Between a manipulator's wrist block and the bearing housing of its tool swivel, a ring is needed that lets the swivel come off as a unit. The block above has a 78 mm bore and M8 threads on a 68 mm square. The housing below has a 118 mm flange, a 78 mm pilot 3 mm high, and eight M8 screws on a 102 mm circle that enter from below. Inside the ring, a 62 mm tab washer and its nut turn just above the housing, and over them a 50 x 68 x 8 mm shaft seal must be held. The joint carries 1.5 kN of hanging weight and 0.2 kN·m of tilt, in a two-shift plant; 60 are built a year. When the swivel's brake is on, its shoe also pushes the spindle sideways with 6.5 kN, 40 mm above the block's underside, and the ring passes this back to the block.

Two screw patterns have to share one ring, so each gets its own place. Four screws go up into the block from counterbores 14 mm wide and 9 mm deep, which bury their heads 1 mm below the face. The housing then covers them. Its own eight M8 threads lie 22.5 degrees to either side of them, which leaves about 8.5 mm of metal between.

The ring is turned from S355, 118 mm across and 22 mm thick, so that the threads can be 15 mm deep. A spigot 5 mm high centres it in the block, and a 78 mm recess takes the housing's pilot, so both ends line up on turned diameters. These also take the brake's sideways push. At the block it adds 6.5 kN x 40 mm = 0.26 kN·m of tilt; with the tool's own load, that pulls one of the four screws with about 5 kN at most, against some 16 kN of preload in an M8 of class 8.8.

Inside, a 65 mm bore gives the tab washer 1.5 mm all round. Above it the seal sits in a seat 8 mm deep and 0.04 mm tight, flush with the spigot's top. Zinc plating protects it.

The part in CadQuery (millimetres):

```python
"""Swivel adapter, upright on the swivel's axis: the block's underside is at z = -1090, the housing's flange at z = -1112."""

import cadquery as cq

PITCH = {8: 1.25}
CORE = {8: 6.8}  # tapping drills
CLEAR = {8: 9}
TIGHT = 0.04

WRIST_FOOT = -1090
WRIST_BORE = 78
SWIVEL_SEAL = (50, 68, 8)
SWIVEL_FLANGE_D = 118
ADAPTER_T = 22
SWIVEL_TOP = WRIST_FOOT - ADAPTER_T
SWIVEL_PILOT = (78, 3)
ADAPTER_TOP = WRIST_FOOT + 5
SWIVEL_WASHER = dict(outer=62)
ADAPTER_SUNK = 9
LEAD = 0.5

flange_r = SWIVEL_FLANGE_D / 2
spigot_r = (WRIST_BORE - 0.05) / 2
pilot_r = SWIVEL_PILOT[0] / 2
pilot_end = SWIVEL_TOP + SWIVEL_PILOT[1] + 1
bore_r = (SWIVEL_WASHER["outer"] + 3) / 2
seal_r = (SWIVEL_SEAL[1] - TIGHT) / 2
seal_seat = ADAPTER_TOP - SWIVEL_SEAL[2]

# Half section of the turned piece along z, with its lead-in chamfers
adapter = (
    cq.Workplane("XZ")
    .polyline([
        (flange_r - LEAD, SWIVEL_TOP),
        (flange_r, SWIVEL_TOP + LEAD),
        (flange_r, WRIST_FOOT - LEAD),
        (flange_r - LEAD, WRIST_FOOT),
        (spigot_r, WRIST_FOOT),
        (spigot_r, ADAPTER_TOP - LEAD),
        (spigot_r - LEAD, ADAPTER_TOP),
        (seal_r + LEAD, ADAPTER_TOP),
        (seal_r, ADAPTER_TOP - LEAD),
        (seal_r, seal_seat),
        (bore_r + LEAD, seal_seat),
        (bore_r, seal_seat - LEAD),
        (bore_r, pilot_end + LEAD),
        (bore_r + LEAD, pilot_end),
        (pilot_r, pilot_end),
        (pilot_r, SWIVEL_TOP + LEAD),
        (pilot_r + LEAD, SWIVEL_TOP),
    ])
    .close()
    .revolve(360, (0, 0, 0), (0, 1, 0))
)

# Sunk screws up into the block
adapter = (
    adapter.faces("<Z")
    .workplane(origin=(0, 0, SWIVEL_TOP))
    .rarray(68, 68, 2, 2)
    .cboreHole(CLEAR[8], 14, ADAPTER_SUNK)
)

# Tapped holes for the swivel's screws
tap_depth = 15
core_r = CORE[8] / 2
core_depth = tap_depth + 3 * PITCH[8]
tapped = (
    cq.Workplane("XZ")
    .polyline([
        (0, 0),
        (8 / 2, 0),
        (8 / 2, tap_depth),
        (core_r, tap_depth),
        (core_r, core_depth),
        (0, core_depth + 0.6 * core_r),
    ])
    .close()
    .revolve(360, (0, 0, 0), (0, 1, 0))
    .val()
)
swivel_screws = (
    cq.Workplane("XY", origin=(0, 0, SWIVEL_TOP))
    .polarArray(102 / 2, 22.5, 360, 8)
    .eachpoint(lambda loc: tapped.moved(loc), useLocalCoordinates=True)
)
adapter = adapter.cut(swivel_screws)

result = adapter
```
